**A strip along each edge of a conveyor belt that forms the floor of a parts trough**

- It keeps parts of 4 mm and more off the belt's edge and out of the gap beside it.
- Datum: belt's top face, centre line, discharge roller's axis.
- Belt: 264 mm wide and 2 mm thick, on 60 mm rollers; it may wander 10 mm sideways. The other roller's axis is at x = 1,107.
- Trough walls: 304 sheet, inside faces at y = ±148, upright to z = 64, then leaning outwards.
- The trough runs from x = -40 to 1,179. Its sloping back comes down between the strips and ends just above the belt at x = 1,105.
- A metering flap 220 mm wide hangs in the middle near the discharge.
- Load: the side pressure of up to 25 kg of parts. The belt moves at 80 mm/s.
- 160 a year, two to a trough.

The belt's edge is at y = 132 and may wander 10 mm, so the strip has to lap it by more than that. Its lower edge stands at 118, which makes 14 mm.

A 45° face rises from there to the wall, 30 mm out and 30 mm up. Parts slide down it instead of resting on a ledge. It ends 1 mm above the belt: clear of it, yet far too low for a 4 mm part. The flap, at ±110, hangs free between the two strips.

A 12 mm upright leg lies flat on the wall for welding and ends 21 mm below the wall's bend.

The strip is 1,156 mm long and runs past both roller axes, by 25 mm at the discharge and 24 mm at the other end, so the belt's edge is lapped along its whole flat run. Past the axes the belt curves away, and at the discharge end it lies 13 mm below the strip. A 4 mm part can get under from about 14 mm past that axis, where the belt slopes 25° and may still carry it. So over its last 11 mm the strip misses the brief: a part can reach the belt's edge and the gap. To shut it out, a 2 mm plate 25 mm long must be welded under the strip's lower edge there, cut to stay 1 mm off the belt as it turns. The roller then goes in 10 mm lower and is lifted into place. At the other end the trough's back keeps parts short of the turn. The strip is 2 mm 304, laser cut with one bend, and is passivated with the trough.

CAD program (build123d, mm):

```python
"""Skirt: the strip on the wall at y = +148; the one opposite is the same piece, turned half round.

The origin is the middle of its length (x = 553 in the brief), on the wall's inside face, 1 mm above the belt.
TROUGH_XS and IDLER_X count from a point 845 mm before the discharge roller's axis.
"""

from build123d import *

SHEET = 2
TROUGH_XS = (805, 2024)
IDLER_X = 1952
SKIRT = (30, 42)
Z = Vector(0, 0, 1)


def span(pair):
    return pair[1] - pair[0]


SKIRT_XS = (TROUGH_XS[0] + 15, IDLER_X + 24)


def bent(path, t):
    """The section of a sheet t thick that lies left of path, with bends of inside radius t."""
    face = [Vector(*p) for p in path]
    ways = [(b - a).normalized() for a, b in zip(face, face[1:])]
    lefts = [Z.cross(w) for w in ways]
    back = [face[0] + lefts[0] * t, *(p + (m + n) * (t / (1 + m.dot(n))) for p, m, n in zip(face[1:], lefts, lefts[1:])), face[-1] + lefts[-1] * t]
    with BuildSketch() as section:
        with BuildLine():
            Polyline(*face, *back[::-1], close=True)
        make_face()
        for k in range(1, len(face) - 1):
            outer, inner = (face[k], back[k]) if ways[k - 1].cross(ways[k]).Z > 0 else (back[k], face[k])
            fillet(section.vertices().sort_by_distance(outer)[0], 2 * t)
            fillet(section.vertices().sort_by_distance(inner)[0], t)
    return section.sketch


def fold(path, t, plane, start, end):
    """Adds a folded sheet, from start to end along the plane's normal."""
    extrude(plane.offset(start) * bent(path, t), amount=end - start, dir=plane.z_dir)


def about(size):
    return (-size / 2, size / 2)


with BuildPart() as part:
    fold([(-SKIRT[0], 0), (0, SKIRT[0]), (0, SKIRT[1])], SHEET, Plane.YZ, *about(span(SKIRT_XS)))

result = part.part
```
